A sliding crosshead opens and closes the robot's gripper. Short links carry its push to the fingers, one on each side of each finger, so four per robot and 120 a year.

The two pivots are 32 apart, each on a 5 mm steel pin, 20 long, shared by the pair of links. The pins turn in the crosshead at one end and in the finger at the other; both are 13.6 thick there. The whole lot works in a slot 22.4 wide, and nothing may stick out and rub, or let a pin wander. When the motor stalls, each link carries 1.2 kN, pushing or pulling. It's open to mud, rain and whatever leaks out of a suspect package.

There is 4.4 mm beside each lug, so the link must be a flat plate with nothing standing proud of it. I use 3.04 mm stainless 304, which needs no coating in the wet. With 0.15 mm of play at the lug, the pair measures 20 mm over its outer faces, the same as the pins, and clears the slot by 1.2 mm a side.

The pins are pressed into the links, 0.02 mm tight, and turn in the crosshead and the finger. That holds them without clips or heads, and the wear falls on the thick lugs and not on thin sheet.

The shape is a plain slot outline, 10 wide and 42 long, laser cut; the holes are finished in a jig, as a laser doesn't hold a press fit. Beside a hole 5 mm of width remains: 1,200 / (5.0 × 3.04) = 79 MPa at stall.

CAD program (build123d, mm):

```python
"""Finger link."""

from build123d import *

PRESS = 0.02  # interference of a pressed pin or bush
FLIP = Rot(180, 0, 0)
ON = (Align.CENTER, Align.CENTER, Align.MIN)


def spots(points, z, down=False):
    return [Pos(x, y, z) * (FLIP if down else Pos()) for x, y in points]


def grid(xs, ys, z, down=False):
    return spots([(x, y) for x in xs for y in ys], z, down)


SHEET_T = 3.04
LINK_LENGTH = 32
LINK_W = 10
LINK_PIN = 5


def drill(seats, d, top, bottom):
    """Holes along each seat's axis, between two heights above it."""
    with Locations(*[seat * Pos(0, 0, bottom) for seat in seats]):
        Cylinder(d / 2, top - bottom, align=ON, mode=Mode.SUBTRACT)


with BuildPart() as link:
    with BuildSketch():
        with Locations((LINK_LENGTH / 2, 0)):
            SlotCenterToCenter(LINK_LENGTH, LINK_W)
    extrude(amount=SHEET_T)
    drill(grid((0, LINK_LENGTH), (0,), 0), LINK_PIN - PRESS, SHEET_T, 0)

result = link.part
```
